We need the lower side of a toy robot's trunk; it ties base, upper body, drive and control box together. Two per robot, 40,000 a year.

Measure (forward, up) in mm from the drive axle's centre. That axle, 7.8 across, turns in your piece at 120 rpm. A gear and a wheel run against its two faces, 10.15 apart. Track and floor load the wheel with up to 12 N, 19 outboard of the middle plane.

- Below: a rod's top face at -5, with upright 8.1 holes, 10 deep, at 0 and 40 forward.
- Above: a face at 95, with 8.1 pegs pointing down 8.9, also at 0 and 40.
- Sideways pegs for 8.1 holes, with 8.7 collars half sunk at the mouth: (0, 50), (0, 70), (40, 40), (40, 80), (30, 90).

Children rebuild it by hand, so offer spare holes on the 10 mm grid.

The neighbours give a height of 100 mm and a thickness of 10 mm, which leaves 0.15 mm of end play for the wheel and gear. I make it a ring 50 mm wide with bars of 10 mm, because one row of kit holes fits in each bar. That gives 24 cross holes. The layout is symmetrical, so one piece serves both sides of the robot.

It is injection moulded in ABS. The holes are cored from both faces and narrow from 8.1 to 8.0 mm in the middle, so the axle runs with 0.2 to 0.3 mm of play and needs no bush. Their 0.4 mm chamfers take the pegs' collars.

The upper corners have sockets 9.6 mm deep for the pegs above. The lower corners carry hollow pegs 8.9 mm long, which stay inside the 10 mm rod. Each is slit into four fingers with an 8.3 mm bead, so the fingers bend and the rod is hardly stretched. Slides form both. Pockets 3 mm deep between the holes avoid thick lumps.

CAD program (CadQuery, mm):

```python
"""Lower frame. The origin is the middle of the ring: x points rearward, y up, z across the robot.
The drive axle runs in the hole at x = 20, y = -45."""

import math
import cadquery as cq

PITCH = 10                      # hole pitch, and the section of every rod
HALF = PITCH / 2
HOLE = 8.1                      # peg and bearing hole at its mouth
SKIN = 1                        # side wall of a rod
DRAFT = 0.6
BITE = 0.2
PEG = HOLE + 0.02               # the root of a peg only centres it; its fingers grip
PEG_BORE, BEAD = 6.2, 0.4       # the hollow of a peg, and the land of its bead
PEG_NOSE, PEG_LEAD = 0.6, 20    # length and angle of its lead-in
PEG_SLIT = 1.8
FINGER = 5
SOCKET_DEEP = 9.6
LEAD = 0.4                      # lead-in chamfer
CORE_BASE, CORE_TIP, CORE_DEEP = 3.2, 1.8, 3    # three-cornered core-outs between holes
LOWER_HOLES = 10
FRAME_HOLES = 5
UP = (0, 0, 1)
DOWN = (0, 0, -1)
EAST = (1, 0, 0)
SOUTH = (0, -1, 0)


def stations(count):
    """The places of a row of holes about its middle."""
    return [(k - (count - 1) / 2) * PITCH for k in range(count)]


def placed(body, points, way):
    """Copies of a body at the points, with its z axis turned to the way."""
    copies = [body.val().moved(cq.Plane(p, EAST, way).location) for p in points]
    return cq.Workplane(obj=cq.Compound.makeCompound(copies))


def block(wide, long, z, high):
    """A drafted pad or pocket that narrows from its rectangle at z; a negative height runs downward."""
    plane = cq.Plane((0, 0, z), EAST, UP if high > 0 else DOWN)
    return cq.Workplane(plane).rect(wide, long).extrude(abs(high), taper=DRAFT)


def sockets(points, way, deep=SOCKET_DEEP):
    """Drafted peg holes with a chamfered mouth."""
    end = HOLE / 2 - deep * math.tan(math.radians(DRAFT))
    hole = (
        cq.Workplane("XZ")
        .polyline([(0, 0), (HOLE / 2 + LEAD, 0), (HOLE / 2, LEAD), (end, deep), (0, deep)])
        .close()
        .revolve(360, (0, 0), (0, 1))
    )
    return placed(hole, points, way)


def spigots(points, way, long):
    """Hollow pegs with a lead-in, slit into four fingers. The root centres the peg in the hole's mouth;
    the bead bends each finger in, so that it presses and the hole's wall is hardly stretched."""
    slope = math.tan(math.radians(DRAFT))
    neck, bead = PEG / 2 - (long - 1.4) * slope, (HOLE + BITE) / 2
    nose, tip = long - PEG_NOSE, bead - PEG_NOSE * math.tan(math.radians(PEG_LEAD))
    bore = PEG_BORE / 2
    pin = (
        cq.Workplane("XZ")
        .polyline([
            (0, 0), (PEG / 2, 0), (neck, long - 1.4), (bead, nose - BEAD), (bead, nose), (tip, long),
            (bore, long), (bore - (long - 0.5) * slope, 0.5), (0, 0.5),
        ])
        .close()
        .revolve(360, (0, 0), (0, 1))
    )
    for wide, across in ((PEG_SLIT, PITCH), (PITCH, PEG_SLIT)):
        pin = pin.cut(block(wide, across, long, -FINGER))
    return placed(pin, points, way)


def core_outs(gaps, thick):
    """A pair of three-cornered pockets in the lower face at each gap (x, y, direction of the row)."""
    places = [cq.Location((x, y, 0), UP, angle + turn) for x, y, angle in gaps for turn in (0, 180)]
    tip = (0, CORE_TIP)
    # neighbours at the lower corners overlap, so the outlines are joined before they are drafted
    corners = (
        cq.Sketch()
        .push(places)
        .polygon([tip, (CORE_BASE / 2, HALF - SKIN), (-CORE_BASE / 2, HALF - SKIN), tip])
        .clean()
    )
    deep = min(CORE_DEEP, thick / 2 - 0.7)
    return cq.Workplane("XY", origin=(0, 0, -thick / 2)).placeSketch(corners).extrude(deep, taper=2)


def frame_blank(wide, high):
    blank = block(wide, high, 0, HALF).union(block(wide, high, 0, -HALF))
    for way in (1, -1):
        blank = blank.cut(block(wide - 2 * PITCH + 0.1, high - 2 * PITCH + 0.1, way * HALF, -way * HALF))
    return blank


count = LOWER_HOLES

across, along = stations(FRAME_HOLES), stations(count)
side, top = across[-1], along[-1]
holes = [(x, y) for x in (-side, side) for y in along[:-1]] + [(x, y) for x in across[1:-1] for y in (-top, top)]
gaps = [(x, y, 90) for x in (-side, side) for y in stations(count - 1)[:-1]]
gaps += [(x, -top, 0) for x in stations(FRAME_HOLES - 1)] + [(x, top, 0) for x in stations(FRAME_HOLES - 3)]

part = frame_blank(FRAME_HOLES * PITCH, count * PITCH)

# through holes along z, cored from both faces and narrowest in the middle
for way in (1, -1):
    part = part.cut(sockets([(x, y, way * HALF) for x, y in holes], (0, 0, -way), HALF))

pockets = core_outs(gaps, PITCH)
part = part.cut(pockets).cut(pockets.mirror("XY"))

part = part.cut(sockets([(x, top + HALF, 0) for x in (-side, side)], SOUTH))
part = part.union(spigots([(x, -top - HALF + 0.1, 0) for x in (-side, side)], SOUTH, PITCH - 1))

result = part
```
